Floor for the operator's half of a two-part gear guard: it shuts the guard from below and catches grease that drops from the teeth. 150 a year.

- Datum: the table's axis; x forward, y away from the operator.
- It fits inside a wall that follows a 299 mm radius round the axis from the front, then a tangent to a 30 mm corner about (-395, 15), and ends at a seam near (-413, 71). The front seam is at y = 0.
- Two uprights pass through the guard's floor: a 200 mm bearing tube on the datum, with a weld round its foot, and a 58 mm pinion shaft at (-270.6, 242).
- This half is drawn off toward -y, the other toward +y, with tube, shaft and gears in place.
- Bolt heads end 1.5 mm below the floor; the pinion turns 10 mm above its underside.

Each half must slide away past two uprights that stay put. That works only if the joint crosses each upright at its middle: at y = 0 for the bearing tube and at y = 242 for the pinion shaft. A straight joint through both would slant, and each half would catch 18 mm behind the tube, so this half has a tongue that reaches out to the shaft.

The tongue is 90 mm wide at its tip and widens toward its root, so it draws out of the other half without catching. Its tip holds half of a 66 mm hole, 4 mm clear of the shaft all round.

Round the tube the opening is half of a 220 mm circle. Its 10 mm gap clears the weld at the tube's foot.

The floor carries only grease, so flat 2 mm DC01 is enough. It leaves 8 mm under the pinion. It is laser-cut, set back 0.25 mm along the joint, welded into the wall and painted.

The part in CadQuery (millimetres):

```python
"""Near guard floor. Shuts the band from below and catches the teeth's grease; a tongue of the near half reaches the pinion's shaft"""

from math import acos, atan2, cos, degrees, hypot, radians, sin, sqrt
import cadquery as cq

TABLE_D = 1000
MODULE = 6
GEAR_TEETH, TURN_TEETH = 96, 25
TURN_CENTRES = MODULE * (GEAR_TEETH + TURN_TEETH) / 2
TURN_Y = 242
TURN_X = -sqrt(TURN_CENTRES**2 - TURN_Y**2)
HOUSING_D = 200
FLANGE_D = 250
HUB_R = FLANGE_D / 2 + 5
HUB_FLARE = 10
GUARD_R = 299
GUARD_NOSE_R = 93
GUARD_T = 2
LID_BORE = 2 * (HUB_R + HUB_FLARE)
SEAM_PLAY = 0.5
SEAM_BACK = 50
SEAM_LEAD = 20
FLOOR_TONGUE = 90
GUARD_ARCS = (((0, 0), GUARD_R), ((TURN_X, TURN_Y), GUARD_NOSE_R), ((-395, 15), 30))  # middle and radius: round gear, pinion, and the rear corner


def guard_sides():
    """The angles that the guard's straight sides face; each follows the arc of its number."""
    sides = []
    for (a, ra), (b, rb) in zip(GUARD_ARCS, GUARD_ARCS[1:] + GUARD_ARCS[:1]):
        dx, dy = b[0] - a[0], b[1] - a[1]
        sides.append(degrees(atan2(dy, dx) - acos((ra - rb) / hypot(dx, dy))))
    return sides


def on_arc(n, angle):
    """The point of a guard arc at an angle."""
    (x, y), r = GUARD_ARCS[n]
    return x + r * cos(radians(angle)), y + r * sin(radians(angle))


def guard_plan():
    """What lies round the table gear and its pinion."""
    sides = guard_sides()
    plan = cq.Workplane("XY").moveTo(*on_arc(0, sides[-1]))
    for n in range(len(GUARD_ARCS)):
        start = sides[n - 1]
        sweep = (sides[n] - start) % 360
        if n > 0:
            plan = plan.lineTo(*on_arc(n, start))
        plan = plan.threePointArc(on_arc(n, start + sweep / 2), on_arc(n, sides[n]))
    return plan.close()


def near_half(tongue):
    """The near half; it is drawn off along y with the table in place."""
    corner, corner_r = GUARD_ARCS[2]
    seam = cq.Location((*corner, 0), (0, 0, 1), guard_sides()[1]) * cq.Location((corner_r + GUARD_T, -SEAM_BACK, 0))
    rear = [(seam * cq.Location((s * SEAM_LEAD, 0, 0))).toTuple()[0][:2] for s in (-1, 1)]
    parting = [(TABLE_D / 2, 0), (-LID_BORE / 2 - SEAM_LEAD, 0), *tongue, *rear]
    return (
        cq.Workplane("XY")
        .polyline([*parting, (-TABLE_D / 2, -TABLE_D), (TABLE_D / 2, -TABLE_D)])
        .close()
        .offset2D(-SEAM_PLAY / 2, "intersection")
        .extrude(GUARD_T)
    )


result = (
    guard_plan()
    .extrude(GUARD_T)
    .moveTo(0, 0)
    .circle((HOUSING_D + 20) / 2)
    .moveTo(TURN_X, TURN_Y)
    .circle(66 / 2)
    .cutThruAll()
    .intersect(near_half([(TURN_X + s * FLOOR_TONGUE / 2, TURN_Y) for s in (1, -1)]))
)
```
